This part takes the mallet on an air nailer and passes the blow to the valve's post. It also ends the valve's travel, by landing on the top cover.

Take the floor of the cover's recess as z 0. The recess is 49.2 mm across there, 50 mm at its rim 8 mm higher, and has a 25.4 mm hole for the post. The post is 24 mm in diameter and its top stands at z 33.7 at rest. It has a neck of 22.4 mm diameter from 2.5 to 8.5 mm below its top. Exhaust leaves the post through 5 mm holes centred at z 3.2, which must be open at rest. The valve has to travel 7 mm.

Blows reach 2 kN. The cap must come off by hand for replacement and must not splinter. 4,000 a year.

Rubber softens the blow, cannot splinter and can snap onto the neck without a fastener, so the cap is one compression-moulded piece of NBR.

Its underside sits 7 mm above the recess floor at rest. That sets the valve's travel and leaves the exhaust holes, which end at z 5.7, uncovered. The base is 48 mm across and clears the recess by 0.6 mm a side at the floor. When it lands, it bears on about 1300 mm², so 2 kN gives 1.5 MPa.

The socket is 23.2 mm, a light squeeze on the 24 mm post. A bead inside it narrows to 22.4 mm and drops into the neck; it stands out only 0.4 mm, so it strips off the mould's core. Above the post lie 11.8 mm of rubber to take the mallet. The sides taper to 46.5 mm, and the top edge is rounded to 2.5 mm.

CAD program (OpenSCAD, mm):

```openscad
// Strike cap. Here z = 0 is its underside, which at rest is 7 mm above the recess floor.

$fn = 96;

BODY_W = 89;
BODY_H = 231;
SHOULDER = 121;
CAP_D = 48;
CAP_H = 38.5;
COVER_FLOOR = 5.5;
TRAVEL = 7;
LIP_T = 3;
POPPET_H = 104;
SEAT_T = 4.6;
SEAT_SQUEEZE = 0.6;
GASKET_GAP = 1.2;
POST_D = 24;
POST_H = 51;
NECK_D = 22.4;
NECK = [42.5, 48.5];
POPPET_W = BODY_W + SHOULDER - LIP_T - SEAT_T + SEAT_SQUEEZE;
ACTUATOR_W = POPPET_W + POPPET_H + GASKET_GAP;
COVER_W = BODY_W + BODY_H;
CAP_W = COVER_W + COVER_FLOOR + TRAVEL;

// A profile of [diameter, z] revolved about Z
module turned(profile) {
    rotate_extrude()
        polygon([for (p = profile) [p[0] / 2, p[1]]]);
}

// A bead in its socket snaps into the neck of the actuator's post
bead = [for (z = NECK) ACTUATOR_W + z - CAP_W];
socket = POST_D - 0.8;
top = ACTUATOR_W + POST_H - CAP_W;

// Fillet of the top rim, tangent to the tapered side and the top face
rim_r = 2.5;
rim_steps = 24;
taper = atan(1.5 / 2 / CAP_H);
rim_z = CAP_H - rim_r;
rim_d = CAP_D - 1.5 * rim_z / CAP_H - 2 * rim_r / cos(taper);
rim = [
    for (i = [0 : rim_steps])
        let (a = taper + (90 - taper) * i / rim_steps)
        [rim_d + 2 * rim_r * cos(a), rim_z + rim_r * sin(a)]
];

turned(concat(
    [
        [socket, 0],
        [CAP_D, 0]
    ],
    rim,
    [
        [0, CAP_H],
        [0, top],
        [socket, top],
        [socket, bead[1]],
        [NECK_D, (bead[0] + bead[1]) / 2],
        [socket, bead[0]]
    ]
));
```
